Four of these carry the floating top of a vibration isolation table. Each stands in a deep well under an air spring's piston. As the top sways, the piston and well rock and the rod stays upright.

- Datum: the underside of the load plate. An M8 countersunk screw comes down through the plate on the rod's axis and reaches 12.2 mm below it.
- The foot stands on a flat seat of 60 HRC, 150 mm below the datum, in a pocket 16.5 mm wide.
- Above the pocket the well's bore is 25 mm, up to a mouth 119 mm over the seat. The well rocks 1.75° each way and must not touch the rod there.
- The piston rocks about a point 19 mm below the datum.
- Sideways resonance: below 3 Hz at any load.
- Load: 1.4 kN in use, 4.1 kN with the top locked down at full air pressure.
- Surroundings: silicone oil, 5 to 40 °C.
- Quantity: 400 a year.

Sway frequency and contact pressure both depend on the shape of the foot. I give it a crown of 80 mm radius, which rolls on the seat. With the seat 131 mm below the rocking point, the frequency is √(9.81 × (0.131 + 0.080))/0.131/2π = 1.75 Hz, whatever the mass. A 40 mm crown would give about 1.6 Hz, but raise the contact pressure by 59%.

At 80 mm it is about 830 MPa under 1.4 kN. Soft C45 would dent, so the foot is induction hardened and the crown ground onto it afterwards.

The rod is 16 mm bright bar, faced to 150 mm. It enters the pocket with 0.5 mm of play and leaves 4.5 mm all round in the bore, where the rocking takes 3.6 mm. Compression is low, even round the screw's hole: 4,100 N / 151 mm² = 27 MPa.

The top is tapped M8, 15 mm deep, so the screw pulls the rod tight before it runs out of thread. The steel is blackened.

The part in CadQuery (millimetres):

```python
"""Load rod. Its origin is the middle of its hardened crown, which rolls on the seat."""

from math import radians, tan
import cadquery as cq

ROD_D, ROD_L, ROD_CROWN_R, ROD_SCREW, ROD_THREAD_L = 16, 150, 80, 8, 15  # carries the top far below the point about which the piston rocks, so that it sways like a pendulum
PITCH = {3: 0.5, 4: 0.7, 5: 0.8, 6: 1, 8: 1.25, 10: 1.5, 12: 1.75, 16: 2}
TAP_DRILL = {3: 2.5, 4: 3.3, 5: 4.2, 6: 5, 8: 6.8, 10: 8.5, 12: 10.2, 16: 14}
FINE_EDGE = 0.25


def drilled(d, depth):
    """A blind hole with the drill's point, down from the origin."""
    return (
        cq.Workplane("XZ")
        .polyline([(0, 0), (d / 2, 0), (d / 2, -depth), (0, -depth - d / 2 / tan(radians(59)))])
        .close()
        .revolve(360, (0, 0), (0, 1))
    )


def tapped(d, depth):
    """A blind tapped hole, drilled three pitches deeper than its thread."""
    return cq.Workplane("XY").circle(d / 2).extrude(-depth).union(drilled(TAP_DRILL[d], depth + 3 * PITCH[d]))


crown = cq.Workplane("XY").sphere(ROD_CROWN_R).translate((0, 0, ROD_CROWN_R))

rod = (
    cq.Workplane("XY")
    .circle(ROD_D / 2)
    .extrude(ROD_L)
    .faces(">Z")
    .edges()
    .chamfer(FINE_EDGE)
    .intersect(crown)
    .cut(tapped(ROD_SCREW, ROD_THREAD_L).translate((0, 0, ROD_L)))
)

result = rod
```
